Each finger of an artificial hand has its own gear motor. This part fixes the motor to the finger's drive housing and keeps the drive screw from pushing on the gear head. All positions are from the motor's axis.

- Gear head: 12 mm across; pilot 6 mm, 1 mm high; two M1.6 threads 9.5 mm apart.
- Housing end face: 14 × 18.8 mm, axis midway across the 14 and 10.2 mm from one short edge.
- In that face: a 10 mm bearing bore, and two M2 threads 16 mm apart on a line through the axis, 36° off the long side.
- Inside the bore: the screw's 6.6 mm collar, ending 0.25 mm below the face; the bearing starts 1.25 mm below it.
- Torque: 0.13 N m.
- Quantity: 800 a year.

The motor needs centring, a torque hold and a stop for the screw, all in very little length. A 1.5 mm plate milled from 7075-T6 does it.

The pilot enters a 6 mm hole and stops 0.5 mm short of the far side. The 6.6 mm collar therefore lands on the hole's rim and not on the gear head.

A 0.8 mm spigot, 9.97 mm across, centres the plate in the bearing bore and stays 0.45 mm off the bearing. Its 7.2 mm inside clears the turning collar. A 4.4 mm slot splits the spigot into two horns, which makes way for the countersunk M1.6 heads.

Two ears carry the M2 screws. At 8 mm from the axis, a 3.8 mm cap head just clears the 12 mm gear head. The torque puts 0.13 N m / 16 mm = 8 N on each screw, so the thin plate is enough.

The part in build123d (millimetres):

```python
"""Motor flange."""

import cmath
import math
from build123d import *

CUT = Mode.SUBTRACT
RUN = 0.03
LEAD_IN = 0.6
CLEAR = {1.6: 1.8, 2: 2.2, 2.5: 2.7, 3: 3.4, 4: 4.5, 5: 5.3}
MOTOR_PILOT = (6, 1)
FACE_SCREW = 1.6
FACE_PCD = 9.5
FACE_SUNK = 3.4
FLANGE_D = 12.6
EAR_RADIUS = 8
EAR_D = 4
SPIGOT_BORE = 7.2
SPIGOT_GAP = 4.4
SPIGOT_HIGH = 0.8
FINGER_FLANGE = 1.5
THRUST_BEARING = (5, 10, 4)


def polar(radius, angle):
    return radius * math.cos(math.radians(angle)), radius * math.sin(math.radians(angle))


def joined(arcs):
    """The face inside arcs (start, middle, end) with straight lines between them."""
    edges = []
    for (a, m, b), (following, _, _) in zip(arcs, arcs[1:] + arcs[:1]):
        if abs(b - a) > 1e-6:
            edges.append(Edge.make_three_point_arc(*[(p.real, p.imag) for p in (a, m, b)]))
        if abs(following - b) > 1e-6:
            edges.append(Edge.make_line((b.real, b.imag), (following.real, following.imag)))
    return Face(Wire(edges))


def outline(corners):
    """A polygon of corners (u, v) or (u, v, radius)."""
    points, arcs = [complex(*c[:2]) for c in corners], []
    for k, (p, corner) in enumerate(zip(points, corners)):
        back, on = [(q - p) / abs(q - p) for q in (points[k - 1], points[(k + 1) % len(points)])]
        radius, half = corner[2] if len(corner) > 2 else 0, abs(cmath.phase(on / back)) / 2
        leg, inward = radius / math.tan(half), (back + on) / (abs(back + on) or 1)
        arcs.append((p + back * leg, p + inward * (radius / math.sin(half) - radius), p + on * leg))
    return joined(arcs)


def belt(rounds):
    """The outline drawn taut, anticlockwise, round circles (u, v, radius); a negative radius is a hollow."""
    centres = [complex(*r[:2]) for r in rounds]
    normals = [cmath.rect(1, cmath.phase(b - a) - math.acos((r[2] - s[2]) / abs(b - a))) for a, b, r, s in zip(centres, centres[1:] + centres[:1], rounds, rounds[1:] + rounds[:1])]
    arcs = []
    for k, (c, (_, _, radius)) in enumerate(zip(centres, rounds)):
        sweep = cmath.phase(normals[k] / normals[k - 1]) % math.copysign(math.tau, radius)
        arcs.append((c + radius * normals[k - 1], c + radius * normals[k - 1] * cmath.rect(1, sweep / 2), c + radius * normals[k]))
    return joined(arcs)


def disc(d, at=(0, 0)):
    return Face(Wire.make_circle(d / 2, Plane((*at, 0))))


def oblong(u0, u1, v0, v1, radius=0):
    return outline([(u0, v0, radius), (u1, v0, radius), (u1, v1, radius), (u0, v1, radius)])


def upright(plan, z0, z1, mode=Mode.ADD):
    """Extrudes an (x, y) plan from z0 to z1."""
    extrude(Plane.XY.offset(z0) * plan, z1 - z0, dir=(0, 0, 1), mode=mode)


def spin(corners, at=Plane.XY, mode=Mode.ADD):
    """Revolves a (radius, height) section about a plane's normal."""
    revolve(at.location * (Plane.XZ * outline(corners)), Axis(at.origin, at.z_dir), mode=mode)


def hole(at, along, d, depth, mouth=0):
    """A round hole; mouth is the width of a 90 degree countersink or lead-in."""
    start = [(mouth / 2, 0), (d / 2, (mouth - d) / 2)] if mouth else [(d / 2, 0)]
    spin([(0, 0), *start, (d / 2, depth), (0, depth)], Plane(at, z_dir=along), CUT)


def ears(angle, x=0.0):
    """Where the two screws of a motor's flange stand."""
    return [(x + u, v) for u, v in (polar(EAR_RADIUS, angle), polar(EAR_RADIUS, angle + 180))]


FACE_SCREWS = [(side * FACE_PCD / 2, 0) for side in (1, -1)]


def flange_outline(angle=0.0, x=0.0, room=0.0):
    (a, b), hub = ears(angle, x), (x, 0, FLANGE_D / 2 + room)
    return belt([(*a, EAR_D / 2 + room), hub, (*b, EAR_D / 2 + room), hub])


thick = FINGER_FLANGE

with BuildPart() as flange:
    upright(disc(THRUST_BEARING[1] - RUN) - disc(SPIGOT_BORE), thick, thick + SPIGOT_HIGH)
    upright(oblong(-6, 6, -SPIGOT_GAP / 2, SPIGOT_GAP / 2), thick, thick + SPIGOT_HIGH, CUT)
    upright(flange_outline(), 0, thick)
    hole((0, 0, 0), (0, 0, 1), MOTOR_PILOT[0], thick, MOTOR_PILOT[0] + LEAD_IN)
    for at in FACE_SCREWS:
        hole((*at, thick), (0, 0, -1), CLEAR[FACE_SCREW], thick, FACE_SUNK)
    for at in ears(0):
        upright(disc(CLEAR[2], at), 0, thick, CUT)

result = flange.part
```
